A sheet-steel cabinet with air valves rides on the back of a slewing head. Hose fittings stand out of the cabinet's rear wall, so it must be held off the head at its four screws.

- Gap between the head's back plate and the cabinet: 15 mm, equal at all four corners
- Back plate: 8 mm steel with M8 threads
- Cabinet wall: 1.5 mm sheet with 9 mm holes
- Screws: M8 × 25, button head 14 mm across, tightened to about 10 kN
- Cabinet with its contents: about 12 kg, with jolts when the arm meets its end stops
- Nothing else lies within 20 mm of the screws' axes
- Indoors, coolant mist
- 240 pieces a year

The screw's clamping force has to pass through this piece without crushing it or dishing the thin cabinet wall. A plain steel sleeve does that, turned from S235 bar and zinc-plated.

It is 15 mm long, faced at both ends so that the four corners match. The screw then has 8.5 mm left for the 8 mm plate. The bore is 9 mm, the same clearance as the cabinet's hole.

The outside is my choice: 22 mm. That is wider than the screw's 14 mm head, so the sheet is backed all round it. After the 0.8 mm chamfers each end has a face of about 240 mm². At the back plate 10 kN gives 42 MPa on it. At the cabinet the thin sheet spreads the force little beyond the screw's head: if the ring under the head, from 10.6 to 14 mm across and about 66 mm², took it all, that would be 152 MPa, still below the steel's yield of 235 MPa. The clamped joint holds the cabinet by friction, so the screws aren't bent by its weight.

CAD program (CadQuery, mm):

```python
"""Cabinet spacer."""

import cadquery as cq

LEAD_IN = 0.8
CLEAR = {3: 3.4, 4: 4.5, 5: 5.5, 6: 6.6, 8: 9, 10: 11, 12: 13.5, 16: 17.5, 20: 22, 24: 25}
HEAD_BOX_GAP = 15

outside = 22
inside = CLEAR[8]
length = HEAD_BOX_GAP

bush = (
    cq.Workplane("XY")
    .circle(outside / 2)
    .circle(inside / 2)
    .extrude(length)
    .faces("|Z")
    .edges()
    .chamfer(LEAD_IN)
)

result = bush
```
